The shaft carries a robot's wheel outside a gearbox and a gear inside it. Distances run inward from the outer face of the front bearing; minus is outside; mm.

- Front bearing: bore 12.7, 0 to 7.94. Gear hub: bore 12.7, 7.94 to 21.86. Rear bearing: bore 12.7, 21.86 to 29.8. All are tight on the shaft; the inner rings are 17.6 across.
- Gear key: 3.175 square, 12.7 long, centred at 14.9.
- A 5/16-24 lock nut, 6 high, clamps the stack from 29.8 with about 3.8 kN.
- Customer's hub: bore 12.7, inner face at −3, 32 to 36 long, Woodruff key 405 centred at −15, held by a 1/2-20 nut 7.9 high.
- Load: 445 N sideways at −15, with 7.6 N m peak torque at a crawl; up to 300 rpm.
- Dry rooms, handled by customers; 200 a year.

The side load bends the shaft most at the middle of the front bearing: 445 N × 19 mm = 8.4 N m, or 42 MPa on a 12.7 mm seat. Stainless 303 takes that easily, turns well and leaves the customer a bright shaft without plating.

I turn it from bar with a collar 17.5 mm across and 3 mm thick. Its inner face stops the front bearing and its outer face stops the customer's hub. One continuous seat carries both bearings and the gear, so a single grinding holds them in line. A groove 0.2 mm deep at the collar lets the wheel run out without cutting far into the shaft.

The outer end is 12.68 mm, so hubs slide on. It stands 50.5 mm out, enough for a 36 mm hub and its nut. The Woodruff keyseat is 4.9 mm deep from the crown of the shaft, which leaves 4.69 mm at the keyseat's edges; key 405 needs at least 4.64 mm there. A depth of 4.6 mm from the crown would leave only 4.39 mm, and the key would stand about 0.25 mm too high and could keep a standard hub from sliding on. At the tail, a 6.5 mm relief ends the small thread just where the nut begins. The gear's keyseat has straight flanks for the key's whole length.

The model, in CadQuery:

```python
"""Output shaft. z rises inward; the outer face of the front bearing lies at z = -21."""

import math
import cadquery as cq

INCH = 25.4
UNF_5_16 = (INCH * 5 / 16, INCH / 24)
UNF_HALF = (INCH / 2, INCH / 20)
R8 = (INCH / 2, INCH * 9 / 8, 7.94, 0, 0, 17.6)
FR8 = (*R8[:3], 31.1, 1.57, R8[5])
SEAT_PRESS = 0.009
OUTPUT_PLATE_T = 14.0
BOSS_L = 7.0
EDGE_BREAK, LEAD_IN = 0.3, 0.4
FLANGE_NUT_Z = 8.8
OUTPUT_FACE_Z = -OUTPUT_PLATE_T
BOSS_FACE_Z = OUTPUT_FACE_Z - BOSS_L
FRONT_BEARING_Z, REAR_BEARING_Z = BOSS_FACE_Z + FR8[2], FLANGE_NUT_Z - R8[2]
SHAFT_D, SHAFT_PLAY = INCH / 2, 0.02
SHAFT_TIP_Z, SHAFT_TAIL_Z = -71.5, 17.5  # two full threads of the tail stand out of the lock nut
SHOULDER_D, SHOULDER_T = 17.5, 3.0
SEAT_D = R8[0] + SEAT_PRESS  # ground to k5
SEAT_RUN_OUT_D, SEAT_RUN_OUT_W = SEAT_D - 0.4, 1.5  # a shallow groove at the shoulder, for the grinding wheel
TIP_CHAMFER = 0.8
TAIL_CHAMFER = 0.5
TAIL_RELIEF_W, TAIL_RELIEF_D = 1.6, 6.5
TAIL_RELIEF_Z = FLANGE_NUT_Z - TAIL_RELIEF_W
CENTRE_HOLE_D = 2.6  # in both ends
KEY_W, KEY_L, KEY_SINK = INCH / 8, INCH / 2, 1.8  # the gear's 1/8 square key, ANSI B17.1
KEY_Z, KEYSEAT_L = (FRONT_BEARING_Z + REAR_BEARING_Z) / 2, KEY_L + 0.1
WOODRUFF_D, WOODRUFF_DEPTH, WOODRUFF_Z = INCH * 5 / 8, 4.9, -36.0  # keyseat for Woodruff key 405, for the user's hub; the depth counts from the crown and leaves 4.69 at the edges
RUN_OUT_R = 0.5  # rounds the corners of the groove at the shoulder


def output_tip_profile():
    """Radius and z from the tip to the shoulder: the 1/2-20 thread and the seat of the user's hub."""
    crest, slide, shoulder, back = UNF_HALF[0] / 2, (SHAFT_D - SHAFT_PLAY) / 2, SHOULDER_D / 2, BOSS_FACE_Z - SHOULDER_T
    return [
        (crest - TIP_CHAMFER, SHAFT_TIP_Z), (slide, SHAFT_TIP_Z + TIP_CHAMFER), (slide, back),
        (shoulder - EDGE_BREAK, back), (shoulder, back + EDGE_BREAK), (shoulder, BOSS_FACE_Z),
    ]


def output_tail_profile():
    """Radius and z from the shoulder to the tail: one seat for both bearings and the gear, then the 5/16-24 thread"""
    seat, crest, relief = SEAT_D / 2, UNF_5_16[0] / 2, TAIL_RELIEF_D / 2
    return [
        (seat, BOSS_FACE_Z),
        (seat, TAIL_RELIEF_Z - LEAD_IN), (seat - LEAD_IN, TAIL_RELIEF_Z),
        (relief, TAIL_RELIEF_Z), (relief, FLANGE_NUT_Z), (crest, FLANGE_NUT_Z),
        (crest, SHAFT_TAIL_Z - TAIL_CHAMFER), (crest - TAIL_CHAMFER, SHAFT_TAIL_Z),
    ]


centre, cone = CENTRE_HOLE_D / 2, CENTRE_HOLE_D / 2 / math.tan(math.radians(30))
shaft = (
    cq.Workplane("XZ")
    .polyline([
        (0, SHAFT_TIP_Z + cone), (centre, SHAFT_TIP_Z), *output_tip_profile(),
        *output_tail_profile(), (centre, SHAFT_TAIL_Z), (0, SHAFT_TAIL_Z - cone)])
    .close()
    .revolve(360, (0, 0, 0), (0, 1, 0))
)

groove_r, groove_top = SEAT_RUN_OUT_D / 2, BOSS_FACE_Z + SEAT_RUN_OUT_W
bend = RUN_OUT_R * (1 - math.sqrt(0.5))
run_out = (
    cq.Workplane("XZ")
    .moveTo(groove_r, BOSS_FACE_Z)
    .lineTo(groove_r + 2 * RUN_OUT_R, BOSS_FACE_Z)
    .lineTo(groove_r + 2 * RUN_OUT_R, groove_top)
    .lineTo(groove_r + RUN_OUT_R, groove_top)
    .threePointArc((groove_r + bend, groove_top - bend), (groove_r, groove_top - RUN_OUT_R))
    .close()
    .revolve(360, (0, 0, 0), (0, 1, 0))
)
shaft = (
    shaft.cut(run_out)
    .edges("%CIRCLE")
    .filter(lambda e: abs(e.Center().z - BOSS_FACE_Z) < 1e-6 and abs(2 * e.radius() - SEAT_RUN_OUT_D) < 1e-6)
    .fillet(RUN_OUT_R)
)

woodruff_keyseat = (
    cq.Workplane("YZ")
    .center(SHAFT_D / 2 - WOODRUFF_DEPTH + WOODRUFF_D / 2, WOODRUFF_Z)
    .circle(WOODRUFF_D / 2)
    .extrude(KEY_W / 2, both=True)
)

# The gear's keyseat has straight flanks for the key's whole length
gear_keyseat = (
    cq.Workplane("YZ")
    .workplane(offset=SHAFT_D / 2 - KEY_SINK)
    .center(0, KEY_Z)
    .slot2D(KEYSEAT_L + KEY_W, KEY_W, 90)
    .extrude(KEY_W)
)

result = shaft.cut(woodruff_keyseat).cut(gear_keyseat)
```
